Design the piece that joins a piano stool's wooden seat to its lifting screw. Heights are from the seat's underside, radii from the axis.

- Seat: 144 mm hole, its lower edge rounded 3 mm, 27 mm of wood round it. Six countersunk 4.5 x 30 wood screws at radius 86, every 60 degrees from 0. Other screw heads start at radius 104.
- Cushion board above: free to height 31 within radius 63, and to 36 within radius 24.
- Screw: 24.05 mm spigot from height 10 to 35, pressed in from below; under it a 28 mm collar with a 0.8 mm fillet.
- At the lowest setting a post 94 mm across reaches up to height 7. Leave 18 mm for fingers over and round it, except at the spigot. Leg tops then stand at -32.

Loads: 1,000 N up to 150 mm off centre, and 17.5 N m of twist. 3,000 a year, indoors.

The post reaches above the seat's underside, so the plate has to be a dish: 30 mm high, with 5 mm walls. Its inner bend has an 18 mm radius struck from the post's top edge, which holds the finger gap constant over and round it.

A shape with a dish, a hub and lugs is best sand-cast, here over a core, with 2 degrees of draft and rounded corners. I estimate 175 N/mm² beside the hub with the player far off centre, to be tested. Ductile iron yields at about 320, while grey iron would break at about 210.

The hub is 42 mm across and as long as the spigot, 25 mm, with a 6 mm fillet below where it meets the dish. A 1 mm chamfer at the bore's mouth clears the collar's fillet.

Six lugs, 20 wide and 6 thick, end at radius 96, short of the other screws. Their holes are countersunk from below and stay 26 mm above the legs.

CAD program (CadQuery, mm):

```python
"""Seat plate."""

from math import radians, tan
import cadquery as cq

column_d = 94
mouth_chamfer = 1
collar_h = 3
hub_bore = 24
spigot_len = 25
finger_room = 18  # left over and round the column's top at the lower stop
dish_h, dish_wall, cast_draft, cast_fillet = 30, 5, 2, 3
dish_r = column_d / 2 + finger_room
hub_d, hub_fillet, hub_z = 42, 6, dish_h - dish_wall - finger_room + collar_h
plate_screws, plate_screw_r, lug_w, lug_t, lug_corner = 6, 86, 20, 6, 4
plate_screw = dict(d=4.5, length=30, clear=5, pilot=3.2)


def plate_casting():
    """The seat plate before it is bored; the lugs' faces under the seat are z = 0."""
    slope, ceiling, hub_top, outer_r = tan(radians(cast_draft)), dish_h - dish_wall, hub_z + spigot_len, dish_r + dish_wall
    rim_r, lug_r = outer_r + slope * dish_h + cast_fillet, plate_screw_r + lug_w / 2
    hub_root, boss_root = (hub_d / 2 + slope * (ceiling - hub_z), ceiling), (hub_d / 2 + slope * (hub_top - dish_h), dish_h)
    inner_bend, outer_bend, rim_root = (dish_r, ceiling), (outer_r, dish_h), (rim_r - cast_fillet, 0)
    section = cq.Sketch().polygon(
        [(0, hub_z), (hub_d / 2, hub_z), hub_root, inner_bend, (dish_r + slope * (ceiling + lug_t), -lug_t),
         (rim_r + slope * lug_t, -lug_t), (rim_r, 0), rim_root, outer_bend, boss_root, (hub_d / 2, hub_top),
         (0, hub_top), (0, hub_z)])
    for corner, radius in ((hub_root, hub_fillet), (boss_root, cast_fillet), (rim_root, cast_fillet),
                           (inner_bend, finger_room), (outer_bend, finger_room + dish_wall)):
        section = section.reset().vertices(cq.selectors.NearestToPointSelector((*corner, 0))).fillet(radius)
    casting = cq.Workplane("XZ").placeSketch(section.reset()).revolve(360, (0, 0, 0), (0, 1, 0))

    lug_len = lug_r - outer_r + cast_fillet
    outline = cq.Sketch().rect(lug_len, lug_w).vertices().fillet(lug_corner).reset()
    lug = (
        cq.Workplane("XY", origin=(lug_r - lug_len / 2, 0, -lug_t))
        .placeSketch(outline)
        .extrude(lug_t, taper=cast_draft)
    )
    for i in range(plate_screws):
        casting = casting.union(lug.rotate((0, 0, 0), (0, 0, 1), i * 360 / plate_screws))
    return casting


hub_mouth = cq.Plane(origin=(0, 0, hub_z), xDir=(1, 0, 0), normal=(0, 0, -1))
lug_underside = cq.Plane(origin=(0, 0, -lug_t), xDir=(1, 0, 0), normal=(0, 0, -1))

plate = (
    plate_casting()
    .copyWorkplane(cq.Workplane(hub_mouth))
    .pushPoints([(0, 0)])
    .cskHole(hub_bore, hub_bore + 2 * mouth_chamfer, 90)
    .copyWorkplane(cq.Workplane(lug_underside))
    .polarArray(plate_screw_r, 0, 360, plate_screws)
    .cskHole(plate_screw["clear"], 2 * plate_screw["d"], 90)
)

result = plate
```
